This part carries a drone's camera out ahead of the equipment tray, on a hinge that is set by hand and then holds by friction.

- Datum: the hinge axis, across the craft, level with the tray's top and 81.5 mm ahead of its front edge.
- Tray: four M3 screws from below, into pressed-in brass inserts 4 mm wide and 4 mm long, at 87.5 and 116 mm behind the datum, ±11 mm from the middle. Other fittings leave 41 mm of width.
- Link: 10 mm wide, ends rounded to 5.5 mm, 4.3 mm hole. It swings from 20 to 80 degrees forward of plumb and needs a stop at both ends.
- Hinge hardware: M4 x 25 screw, lock nut, 9 mm washers, 0.5 mm fibre washer, and a spring stack that must press the link with 420 N.
- Camera and clamp: 0.23 kg, centred up to 110 mm ahead of the hinge, at 2 g. A hand may push 25 N at 117 mm against the forward stop.
- Two leads, 4 and 4.5 mm, need tying underneath.
- In sun, to 35 °C. Ten a year.

The spring force must reach the link without bending the fork. So the hole through one cheek is wide enough for the springs to press the link itself. The load ends in the other cheek, between fibre washer and trapped nut. Under the nut's washer that is 420 N / 49 mm² = 8.6 MPa, steady and in the sun, so the material is ASA.

The fork's flanks are the stops. The nose runs 11 mm past the pin and meets the link up to 10 mm from it, which keeps the 25 N push to 25 x 117 / 10 = 293 N there. Eight printed walls make that area solid.

Behind the hinge the boom is a bar 14 mm deep, with two pockets from below that leave a 3 mm top and three ribs. At 2 g the bending is 4.5 N x 0.19 m = 0.85 N m, about 2 MPa. The hand's push is harder on it: 25 N x 0.2 m = 5 N m, about 11 MPa, where ASA printed along its length bears some 40 MPa. A slot through one side wall takes a tie for the leads. It prints on its back, pockets up, with the layers along its length.

The part in FreeCAD (millimetres):

```python
"""Camera boom."""

import math
import FreeCAD as App
import Part
from FreeCAD import Vector

HANGER_Y = 99
GROMMET_L = 11
CLAMP_T = 10
END_CLAMP_Y = HANGER_Y - (GROMMET_L + CLAMP_T) / 2
CLAMP_YS = (-END_CLAMP_Y, -30, END_CLAMP_Y)  # clamps that hold the tray to its rails; the boom's front screws are in line with the first
TRAY_Z, TRAY_T = 225, 2
TRAY_TOP = TRAY_Z + TRAY_T
TRAY_END = END_CLAMP_Y + 6
TRAY_PLAN = [(43, -TRAY_END), (43, TRAY_END), (24, TRAY_END), (19, 112)]
TIE_SLOT = (4.4, 2)
HINGE_Y = -176
HINGE_Z = 227
LINK_R = 5.5
LINK_LEAN = 20
MOUNT_W, FORK_GAP = 36, 11
PIN_SEAT = 8
PIN_TRAP = (7.3, 6.1)
PIN_FLOOR = 15.8
BOOM_Y, BOOM_Z, BLOCK_Y, BLOCK_Z, BLOCK_EDGE = (-11, 122), (-3, 11), 15, -11, 8
BOOM_PANEL_X, BOOM_POCKET, BOOM_POCKET_AT = MOUNT_W / 2 + 0.8, (13, 56), (8, 49)
BOOM_TIE_Y = 72
BOOM_TIE_BAR = 4
BOOM_WALL_X = BOOM_POCKET_AT[0] + BOOM_POCKET[0] / 2
BOOM_WALL = BOOM_PANEL_X - BOOM_WALL_X
BOOM_HOLES = [(x, y - HINGE_Y) for x in (-11, 11) for y in (CLAMP_YS[0], -60)]
LINK_RAISE = 80
SEAM_DEPTH = 0.3
PANEL_RIM = 1.6
M4_WASHER = (4.3, 9, 0.8)
X, Y, Z = Vector(1, 0, 0), Vector(0, 1, 0), Vector(0, 0, 1)


def polar(r, angle):
    return r * math.cos(math.radians(angle)), r * math.sin(math.radians(angle))


def outline(points, x0, x1):
    """A solid from x0 to x1 with its (y, z) outline."""
    corners = [Vector(x0, y, z) for y, z in points]
    return Part.Face(Part.makePolygon(corners + corners[:1])).extrude(Vector(x1 - x0, 0, 0))


def rounded(solid, axis, radius):
    """Round the edges that run along the axis."""
    edges = [e for e in solid.Edges if abs(e.tangentAt(e.FirstParameter).dot(axis)) > 0.9]
    return solid.makeFillet(radius, edges)


def front_panel(width, height, radius, z, depth):
    """A rounded panel, centred at z, that goes into the boom's front."""
    box = Part.makeBox(width, depth, height, Vector(-width / 2, BOOM_Y[0], z - height / 2))
    return rounded(box, Y, radius)


def fork_slot(front, back):
    """The room that the link sweeps between two angles about x, counted from +z toward +y."""
    half = FORK_GAP / 2
    angles = (back, (front + back) / 2, front)
    parts = [outline([(0, 0)] + [polar(24, 90 - a) for a in angles], -half, half)]
    for a in angles:
        arm = Part.makeBox(FORK_GAP, 2 * LINK_R, 24, Vector(-half, -LINK_R, 0))
        parts.append(arm.rotated(Vector(0, 0, 0), X, -a))
    return Part.makeCylinder(LINK_R + 0.3, FORK_GAP, Vector(-half, 0, 0), X).multiFuse(parts).removeSplitter()


def pin_hole():
    """Wide through the +x cheek, so that the screw presses the link itself; blind behind the trapped nut."""
    wide, narrow = M4_WASHER[1] / 2 + 0.2, M4_WASHER[0] / 2
    return Part.makeCylinder(wide, MOUNT_W, Vector(0, 0, 0), X).fuse(
        Part.makeCylinder(narrow, PIN_FLOOR, Vector(-PIN_FLOOR, 0, 0), X))


def nut_pocket():
    """Room for a hinge's lock nut and the washer that spreads its load; both slide in from below."""
    flat, corner = PIN_TRAP[0] / 2, PIN_TRAP[0] / math.sqrt(3)
    nut = outline([(0, corner), (flat, corner / 2), (flat, -14), (-flat, -14), (-flat, corner / 2)],
                  -PIN_SEAT - PIN_TRAP[1], -PIN_SEAT)
    r, t = M4_WASHER[1] / 2 + 0.2, M4_WASHER[2] + 0.4
    washer = Part.makeCylinder(r, t, Vector(-PIN_SEAT - t, 0, 0), X)
    slide = Part.makeBox(t, 2 * r, 14, Vector(-PIN_SEAT - t, -r, -14))
    return nut.multiFuse([washer, slide]).removeSplitter()


tray_edge = TRAY_PLAN[0][1] - HINGE_Y
bar, block = BOOM_Z[1] - BOOM_Z[0], BOOM_Z[1] - BLOCK_Z
boom = rounded(Part.makeBox(MOUNT_W, BOOM_Y[1] - BOOM_Y[0], block, Vector(-MOUNT_W / 2, BOOM_Y[0], BLOCK_Z)), Y, 5)
boom = boom.cut(outline([(BLOCK_Y, BLOCK_Z - 1), (BOOM_Y[1] + 1, BLOCK_Z - 1), (BOOM_Y[1] + 1, TRAY_TOP - HINGE_Z),
                         (tray_edge - 0.5, TRAY_TOP - HINGE_Z), (tray_edge - 0.5, BOOM_Z[0]), (BLOCK_Y, BOOM_Z[0])],
                        -MOUNT_W, MOUNT_W))
boom = boom.cut(outline([(BOOM_Y[0], BLOCK_Z), (BOOM_Y[0] + BLOCK_EDGE, BLOCK_Z), (BOOM_Y[0], BLOCK_Z + BLOCK_EDGE)],
                        -MOUNT_W, MOUNT_W))

# Raised side panels, which turn down behind the hinge block
front, rear, top = BLOCK_Y - 4, tray_edge - 1, BOOM_Z[1] - 5
panel = outline([(front, BLOCK_Z + 4), (BLOCK_Y, BLOCK_Z + 4), (BLOCK_Y, BOOM_Z[0]), (rear, BOOM_Z[0]), (rear, top), (front, top)],
                -BOOM_PANEL_X, BOOM_PANEL_X)
boom = boom.fuse(rounded(panel, X, 1.5)).removeSplitter()
for s in (-1, 1):
    pocket = Part.makeBox(*BOOM_POCKET, bar - 3, Vector(s * BOOM_POCKET_AT[0] - BOOM_POCKET[0] / 2,
                                                        BOOM_POCKET_AT[1] - BOOM_POCKET[1] / 2, BOOM_Z[0]))
    boom = boom.cut(rounded(pocket, Z, 3))
boom = boom.cut(Part.makeBox(2 * BOOM_WALL, *TIE_SLOT, Vector(BOOM_WALL_X - BOOM_WALL / 2, BOOM_TIE_Y - TIE_SLOT[0] / 2,
                                                              BOOM_Z[0] + BOOM_TIE_BAR)))  # slot for the tie

# Front panel inside its rim, and the window over the link
boom = boom.cut(front_panel(MOUNT_W - 2 * PANEL_RIM, block - 2 * PANEL_RIM, 5 - PANEL_RIM, BOOM_Z[1] - block / 2, SEAM_DEPTH))
boom = boom.cut(front_panel(FORK_GAP, 3, 0.5, LINK_R + 1.8, 1.5))
boom = boom.cut(fork_slot(180 + LINK_LEAN, 180 + LINK_RAISE))
boom = boom.cut(pin_hole())
boom = boom.cut(nut_pocket())
for x, y in BOOM_HOLES:
    boom = boom.cut(Part.makeCylinder(4 / 2, 7.5, Vector(x, y, TRAY_TOP - HINGE_Z)))

result = boom.removeSplitter()
Part.show(result)
```
